Customers bolt their grippers to this flange at the end of a robot arm. The outer face, z = 0, follows ISO 9409-1-50-4-M6: four M6 threads on a 50 mm circle, a 63 h8 pilot, a 31.5 H7 recess and a 6 H7 pin hole on the 50 mm circle. Depths run inward from it.

Behind, the flange hangs on a force-sensing disc. That disc has a hub 28 mm across at z = 15.1, an 8 mm bore, six M3 screws on a 19 mm circle from 30° that reach 4 mm into you, and two 4 mm pins on that circle, at 0° and 180°. The pin holes are reamed through disc and flange together, and the two stay a marked pair. Nothing else may touch the disc.

A housing 75 mm outside, with a 64 mm bore, ends at z = 11.6. The flange must be free to move in it by a tenth or so, yet sealed to IP54.

Load: 5 kg centred 120 mm out, and 35 Nm of twist. 4,000 a year.

Tools are changed often, so the M6 threads and the pilot have to last. I use 7075-T6, turned from both sides so that pilot, recess and rear stub run true.

The M6 threads are 8 mm deep and the drill stops at 10 mm, so no hole opens into the sensor. The recess is 6.2 mm deep, which leaves 2.9 mm under the M3 holes behind it.

On the back only the 28 mm hub, its centring stub and the pins touch the sensing disc; the rest stands 0.7 mm lower. The rear land is 63.6 mm across in the 64 mm bore, and the rim stays 0.5 mm off the housing, so the flange can flex without touching. An O-ring of 1.5 mm cord in a groove whose floor is 1.2 mm from the bore closes that gap and adds little stiffness.

Two pins, 5 mm deep in the flange, carry 35 / 0.019 = 1.8 kN each. The outer rim is rounded to 4 mm for the hands near it.

The model, in FreeCAD:

```python
"""Tool flange.

The origin is the centre of the arm's last joint: the outer face lies at z = -99.6, and depths run from it toward +z.
The pin hole is on +x, at 0 degrees.
"""

import math
import FreeCAD as App
import Part
from FreeCAD import Vector


def sin(angle):
    return math.sin(math.radians(angle))


def cos(angle):
    return math.cos(math.radians(angle))


def polar(radius, angle):
    return radius * cos(angle), radius * sin(angle)


def spaced(radius, count, first=0):
    return [polar(radius, first + 360 * k / count) for k in range(count)]


TOOL_LENGTH = 99.6
LEAD_IN = 0.5  # chamfer on bores, spigots and shaft ends
EDGE_BREAK = 0.3  # chamfer on the cut edges that a hand meets
PILOT_PLAY = 0.015
PITCH = {2.5: 0.45, 3: 0.5, 4: 0.7, 5: 0.8, 6: 1}
SMALL_R = 37.5
TOOL_PILOT_R, TOOL_PILOT, TOOL_RECESS_R, TOOL_RECESS, TOOL_HOLE_R, TOOL_THREAD, TOOL_PIN = 31.5, 6.5, 15.75, 6.2, 25, 8, 6
TOOL_RIM = 4
SENSOR_END = -88
SENSOR_GAP = 0.5
LEDGE_TOP = -75
LEDGE = 3.5
SENSOR_BORE_R = 32
FLANGE_BACK = -85.2
SPIDER = 6
SPIDER_HUB_R = 14
SPIDER_BORE_R = 4
HUB_HOLES = spaced(9.5, 6, 30)
HUB_THREAD = 5
HUB_DOWELS = spaced(9.5, 2)
DOWEL_LENGTH = 10
DOWEL_SEAT = 3.98
SPIDER_TOP = LEDGE_TOP - LEDGE
UP, DOWN = Vector(0, 0, 1), Vector(0, 0, -1)


def corners(points):
    """The (r, z) corners of a profile; a third number at a corner is its chamfer."""
    out = []
    for k, (r, z, *size) in enumerate(points):
        if not size:
            out.append((r, z))
            continue
        for other in (points[k - 1], points[(k + 1) % len(points)]):
            share = size[0] / math.dist((r, z), other[:2])
            out.append((r + (other[0] - r) * share, z + (other[1] - z) * share))
    return out


def turned(points):
    outline = [Vector(r, 0, z) for r, z in corners(points)]
    face = Part.Face(Part.makePolygon(outline + outline[:1]))
    return face.revolve(Vector(0, 0, 0), Vector(0, 0, 1), 360)


def ring(inner, outer, height, start=0):
    base = Vector(0, 0, start)
    return Part.makeCylinder(outer, height, base).cut(Part.makeCylinder(inner, height, base))


def tapped(size, depth, start, direction):
    """A blind thread and the drilled end under it, from the start point inward."""
    core = (size - PITCH[size]) / 2
    thread = Part.makeCylinder(size / 2, depth, start, direction)
    return thread.fuse(Part.makeCylinder(core, 2 * PITCH[size], start + direction * depth, direction))


ORING_R = 31.4
SEAL_GROOVE = 2
SEAL_GROOVE_R, SEAL_LAND_R, SEAL_Z = 2 * ORING_R - SENSOR_BORE_R, SENSOR_BORE_R - 0.2, SENSOR_END + 1.2
TOOL_FRONT = [(TOOL_PILOT_R - 0.01, -TOOL_LENGTH, LEAD_IN), (TOOL_PILOT_R - 0.01, TOOL_PILOT - TOOL_LENGTH),
              (SMALL_R, TOOL_PILOT - TOOL_LENGTH), (SMALL_R, SENSOR_END - SENSOR_GAP, EDGE_BREAK)]
TOOL_BACK = [(SEAL_LAND_R, SENSOR_END - SENSOR_GAP), (SEAL_LAND_R, FLANGE_BACK, 0.3), (SPIDER_HUB_R, FLANGE_BACK), (SPIDER_HUB_R, SPIDER_TOP - SPIDER),
             (SPIDER_BORE_R - PILOT_PLAY, SPIDER_TOP - SPIDER), (SPIDER_BORE_R - PILOT_PLAY, SPIDER_TOP - SPIDER / 2, LEAD_IN), (0, SPIDER_TOP - SPIDER / 2)]
TOOL_WELL = [(0, TOOL_RECESS - TOOL_LENGTH), (TOOL_RECESS_R, TOOL_RECESS - TOOL_LENGTH), (TOOL_RECESS_R, -TOOL_LENGTH, LEAD_IN)]
TOOL_HOLES, TOOL_PIN_HOLE = spaced(TOOL_HOLE_R, 4, 45), (TOOL_HOLE_R, 0)

flange = turned(TOOL_WELL + TOOL_FRONT + TOOL_BACK)
rim = [e for e in flange.Edges
       if isinstance(e.Curve, Part.Circle)
       and abs(e.Curve.Radius - SMALL_R) < 1e-4
       and abs(e.Curve.Center.z - (TOOL_PILOT - TOOL_LENGTH)) < 1e-4]
flange = flange.makeFillet(TOOL_RIM, rim)

cuts = [ring(SEAL_GROOVE_R, SENSOR_BORE_R, SEAL_GROOVE, SEAL_Z - SEAL_GROOVE / 2)]
for x, y in TOOL_HOLES:
    cuts.append(tapped(6, TOOL_THREAD, Vector(x, y, -TOOL_LENGTH), UP))
cuts.append(Part.makeCylinder(TOOL_PIN / 2, TOOL_RECESS, Vector(*TOOL_PIN_HOLE, -TOOL_LENGTH)))
for x, y in (*TOOL_HOLES, TOOL_PIN_HOLE):
    cuts.append(Part.makeCone(TOOL_PIN / 2 + LEAD_IN, TOOL_PIN / 2 - LEAD_IN, 2 * LEAD_IN, Vector(x, y, -TOOL_LENGTH)))
for x, y in HUB_HOLES:
    cuts.append(tapped(3, HUB_THREAD, Vector(x, y, SPIDER_TOP - SPIDER), DOWN))
for x, y in HUB_DOWELS:
    cuts.append(Part.makeCylinder(DOWEL_SEAT / 2, DOWEL_LENGTH / 2, Vector(x, y, SPIDER_TOP - SPIDER), DOWN))
for tool in cuts:
    flange = flange.cut(tool)

result = flange.removeSplitter()
Part.show(result)
```
